Behind each large joint of a robot arm sit a circuit board and loops of wire. They need a cover that people can brush against and a technician can take off.

Z is the joint's axis, X points to the side where the next link leaves.

- The housing's rim is 90 mm outside, with a wall of 2.5 to 3.3 mm. Its plane crosses the axis at z = 32 and rises 18° toward X, where the blend into the side port takes its outside 2 mm farther out.
- A foam ring on the rim is to be pressed to 1.35 mm.
- Three posts end at z = 49.1, radius 38, at 56°, 180° and 304°, with M2.5 threads.
- The screws have heads 4.7 mm across and 1.4 high, on sealing washers 5 × 0.5 mm. They must sit below the surface.
- Wire loops reach z = 50.
- Dust and splashes (IP54), knocks from hands and tools.
- 4,000 a year.

PC-ABS takes knocks, and moulding gives the shell, screw wells and slanted edge in one shot. Everything draws along Z: the sides have 2° of draft and no undercut.

The wall is 2 mm, and thicker toward X. The top stands at z = 54.3, so the ceiling at 52.3 clears the wires by 2.3 mm. A 7 mm radius round the top leaves no hard edge for a hand there, save toward X, where the bead stands in front of it with a radius of only 1.4 mm. The bead's lower outer edge stands 0.8 to 2.8 mm out past the housing, where a sharp one could scratch a hand, so it has a 0.5 mm radius. A larger one would soon uncover the rim: the flat inside it reaches only about 0.3 mm past the rim at the narrowest. The mould's halves meet at the top of this radius, so no flash may be left there.

Each screw well is 5.6 mm wide and 3.7 deep. Washer and head take 1.9 mm, so the screw lies 1.8 mm below the top, and still 0.8 mm below the well's outer edge, where the rounding falls away. The 1.5 mm well floor rests on the post, which sets how far the foam is pressed. The bosses run out into the wall.

A 4 mm high bead thickens the edge that presses the foam. The outside is drawn out 4 mm toward X, but the hollow only 2, so that the edge still stands over the housing's rim there. With the bead, the edge is 5.4 mm thick at that end, so the mould must be filled from there, or the edge sinks as it cools.

CAD program (build123d, mm):

```python
"""Large cap."""

import math
from dataclasses import dataclass
from functools import cache
from build123d import *

SEAM_GAP = 0.3
CLEAR = {2: 2.4, 2.5: 2.9, 3: 3.4, 4: 4.5, 6: 6.6}
BUTTON_HEAD = {2.5: (4.7, 1.4, 1.5), 3: (5.7, 1.65, 2), 4: (7.6, 2.2, 2.5)}  # ISO 7380: across, high, key
GEAR_FLOOR = 5
POST_ANGLES = (56, 180, 304)
POST_THREAD = 2.5
SHORT_POST = 6
LONG_POST = 15
CARRIER_T = 1.5
BOARD_T = 1.6
WIRE_PLATE_T = 1
PILOT_HEIGHT = 3
BRAKE_WASHER_T = 1.2
CIRCLIP_PLAY = 0.1
STAR_T = 1.5
SHIM_T = 0.5
TUBE_BOSS = 3.5
TUBE_STOP = 1.5
BUSH_WALL = 1
PIN_D = 4
PIN_STROKE = 2.5
GASKET_SQUEEZED = 1.35
CAP_WALL, CAP_DRAFT, BEAD_HEIGHT, BEAD_PROUD = 2, 2, 4, 1.4
BEAD_EDGE = 0.5  # radius of the bead's lower outer edge, which hands can reach
CAP_WELL_D, CAP_WELL_DEPTH, CAP_FLOOR = 5.6, 3.7, 1.5


def tan(degrees):
    return math.tan(math.radians(degrees))


@dataclass(eq=False)
class Size:
    """One size of joint module. Z is the joint's axis, toward the cap; X runs out of the side port."""

    name: str
    r: float  # outside radius
    nose: float  # axis crossing to the output end
    port: float  # axis to the mouth of the side port
    rim: float  # height of the slanted rim on the axis
    slant: float
    blend: float  # radius between body and port
    crown: float  # radius round the cap's top
    bulge: float  # how far the cap is drawn out toward the port
    socket: float  # depth of the seam's socket
    lap: float  # how far the band reaches over the seam
    band_t: float
    spigot_r: float
    seam_screw: tuple  # thread, length, count
    gear_r: float
    gear_screw: tuple  # thread, length, count, radius
    flange_screw: tuple
    spline_r: float
    flex_r: float
    stack: tuple  # flange, circular spline, crossed roller bearing, flexspline brim, seal plate
    stator: tuple  # radius, core length, end winding
    rotor_r: float
    bearing: tuple  # bore, outside, width
    tube_d: float
    circlip: tuple  # DIN 471: thickness, groove diameter
    shim_d: float  # DIN 988, outside
    brake_washer: tuple  # strip, nested turns, how far it is pressed (up to 1200 MPa in the strip), newtons as fitted
    lip_seal: tuple  # outside, width

    def __post_init__(s):
        s.shaft_r, s.seat_r, s.bearing_w = s.bearing[0] / 2, s.bearing[1] / 2, s.bearing[2]
        s.stator_r, s.tube_r = s.stator[0], s.tube_d / 2
        s.cam_r, s.rotor_seat_r, s.land_r, s.collar_r = (s.shaft_r + step for step in (0.5, 1, 1.5, 2))
        s.tube_seat_r, s.tube_bore_r = s.tube_r - 0.25, s.tube_r - 1
        s.bush_r = s.tube_seat_r + BUSH_WALL
        s.clip_t, s.clip_groove_w, s.clip_root_r = s.circlip[0], s.circlip[0] + CIRCLIP_PLAY, s.circlip[1] / 2
        s.lip_seat_r, s.lip_w = s.lip_seal[0] / 2, s.lip_seal[1]
        s.rebate_r = s.r - s.band_t
        s.slide_r = s.rebate_r - 1.1
        s.head_seat_r = s.rebate_r - BUTTON_HEAD[s.seam_screw[0]][1] - 0.1
        s.head_seat_w = BUTTON_HEAD[s.seam_screw[0]][0] + 0.2
        s.board_r, s.post_r, s.way_r = s.r - 3.8, s.r - 7, s.r - 6.7
        s.pin_r, s.tie_r = s.stator_r + 3.2, s.way_r - 7.5
        s.star_r = s.pin_r - PIN_D / 2 - 0.5
        s.output_ring_r, s.motor_ring_r = s.tube_r + 4.5, s.tube_r + 8
        # Heights along the axis, from the output end to the cap
        s.z_mouth = -s.nose - SEAM_GAP
        s.z_spigot = s.z_mouth - s.socket + 0.2
        s.z_boss = s.z_spigot - TUBE_BOSS
        s.z_tube = s.z_boss + TUBE_STOP
        s.z_spline = -s.nose + s.stack[0]
        s.z_roller = s.z_spline + s.stack[1]
        s.z_brim = s.z_roller + s.stack[2]
        s.z_seal = s.z_brim + s.stack[3]
        s.z_shoulder = s.z_seal + s.stack[4]
        s.z_pilot = s.z_spline + PILOT_HEIGHT
        s.z_front = s.z_pilot - s.bearing_w
        s.z_flange_screw = s.z_spigot + s.flange_screw[0] + 0.5
        s.z_pocket = s.z_shoulder + GEAR_FLOOR
        s.z_core = s.z_shoulder + 1 + s.stator[2]
        s.z_core_top = s.z_core + s.stator[1]
        s.z_winding = s.z_core_top + s.stator[2]
        s.z_rear = s.z_winding + 1
        s.z_deck = s.z_rear + s.bearing_w + 1
        s.z_star = s.z_deck + PIN_STROKE
        s.z_lower_clip = s.z_star - SHIM_T - s.clip_t
        s.z_brake_washer = s.z_star + STAR_T + SHIM_T
        s.z_upper_clip = s.z_brake_washer + BRAKE_WASHER_T + SHIM_T
        s.z_carrier = s.z_deck + SHORT_POST
        s.z_board = s.z_carrier + CARRIER_T + SHORT_POST
        s.z_ring_top = s.z_board - 1.8
        s.z_shaft_end = s.z_ring_top - 2.4
        s.z_motor_ring = s.z_upper_clip + s.clip_groove_w
        s.z_tube_top = s.z_board + BOARD_T - 0.2
        s.z_wire_plate = s.z_board + BOARD_T + SHORT_POST
        s.z_cap_seat = s.z_wire_plate + WIRE_PLATE_T + LONG_POST
        s.z_top = s.z_cap_seat + CAP_FLOOR + CAP_WELL_DEPTH
        s.rim_place = Pos(0, 0, s.rim) * Rot(0, -s.slant, 0)
        s.port_place = Pos(s.port, 0, 0) * Rot(0, 90, 0)


LARGE = Size("Large", r=45, nose=56.5, port=63.2, rim=32, slant=18, blend=8, crown=7, bulge=4, socket=9, lap=1.7, band_t=1.2,
             spigot_r=39, seam_screw=(4, 8, 8), gear_r=40, gear_screw=(3, 25, 8, 36.8), flange_screw=(3, 14, 8, 28.5),
             spline_r=32.5, flex_r=22, stack=(3, 11.5, 14.5, 3, 2.5), stator=(30, 16, 4), rotor_r=18.5, bearing=(20, 32, 7), tube_d=14,
             circlip=(1.2, 19), shim_d=28, brake_washer=(0.25, 3, 0.65, 240), lip_seal=(30, 4))


def outline(points):
    """A closed outline through (x, y), (x, y, "c", chamfer) and (x, y, "r", radius)."""
    with BuildSketch() as sketch:
        with BuildLine():
            Polyline(*[p[:2] for p in points], close=True)
        make_face()
        for x, y, kind, size in (p for p in points if len(p) == 4):
            corner = sketch.vertices().sort_by_distance((x, y, 0))[0]
            (chamfer if kind == "c" else fillet)(corner, size)
    return sketch.sketch


def section(points):
    """Half the section of a round piece, from (radius, height) points."""
    return Plane.XZ * outline(points)


def egg(r, bulge):
    """A circle drawn out toward +X: a half circle, two flanks and a nose, all tangent."""
    nose_r = 0.7 * r
    centre = r + bulge - nose_r
    flank_r = (centre**2 + r**2 - nose_r**2) / (2 * (r - nose_r))
    touch = Vector(centre, 0) + Vector(centre, flank_r - r).normalized() * nose_r
    with BuildSketch() as sketch:
        with BuildLine():
            ThreePointArc((0, r), (-r, 0), (0, -r))
            RadiusArc((0, -r), (touch.X, -touch.Y), -flank_r)
            ThreePointArc((touch.X, -touch.Y), (r + bulge, 0), touch)
            RadiusArc(touch, (0, r), -flank_r)
        make_face()
    return sketch.sketch


@cache
def cap_dome(s, inset):
    """The cap's outside, or with an inset its hollow, which is drawn out less so that the rim bears on the housing's."""
    low_rim = s.rim - s.r * tan(s.slant)
    with BuildPart() as dome:
        extrude(egg(s.r + 0.4 - inset + low_rim * tan(CAP_DRAFT), s.bulge / 2 if inset else s.bulge), amount=s.z_top - inset, taper=CAP_DRAFT)
        fillet(dome.edges().group_by(Axis.Z)[-1], s.crown - inset)
    return dome.part


def cap_seat(s):
    return Plane(s.rim_place).offset(GASKET_SQUEEZED)


def cap_wells(s):
    floor = s.z_cap_seat + CAP_FLOOR
    with BuildPart() as well:
        revolve(section([(0, s.z_cap_seat), (CLEAR[POST_THREAD] / 2, s.z_cap_seat), (CLEAR[POST_THREAD] / 2, floor),
                         (CAP_WELL_D / 2, floor), (CAP_WELL_D / 2 + 0.2, s.z_top + 1), (0, s.z_top + 1)]))
    return [Rot(0, 0, a) * Pos(s.post_r, 0) * Rot(0, 0, 180) * well.part for a in POST_ANGLES]


@cache
def cap_hollow(s):
    """The hollow less three screw bosses, each run out into the wall."""
    with BuildPart() as hollow:
        add(cap_dome(s, CAP_WALL))
        with BuildSketch(Plane.XY.offset(s.z_cap_seat)):
            with Locations(*[Rot(0, 0, a) * Pos(s.post_r + 6, 0) for a in POST_ANGLES]):
                SlotCenterToCenter(12, CAP_WELL_D + 2.6)
        extrude(amount=CAP_FLOOR + CAP_WELL_DEPTH, taper=-CAP_DRAFT, mode=Mode.SUBTRACT)
    return hollow.part


@cache
def cap_outside(s):
    with BuildPart() as outside:
        extrude(egg(s.r + BEAD_PROUD + 0.6, s.bulge + 0.5), amount=s.z_top + 5, taper=CAP_DRAFT)
        split(bisect_by=cap_seat(s).offset(BEAD_HEIGHT), keep=Keep.BOTTOM)
        fillet(outside.faces().sort_by(Axis.Z)[-1].edges(), BEAD_PROUD)
        add(cap_dome(s, 0))
        split(bisect_by=cap_seat(s), keep=Keep.TOP)
        fillet(outside.faces().sort_by(SortBy.AREA)[-1].edges(), BEAD_EDGE)  # the largest face is the one on the foam
    return outside.part


@cache
def make_cap(s):
    with BuildPart() as cap:
        add(cap_outside(s))
        add(cap_hollow(s), mode=Mode.SUBTRACT)
        add(cap_wells(s), mode=Mode.SUBTRACT)
    return cap.part


result = make_cap(LARGE)
```
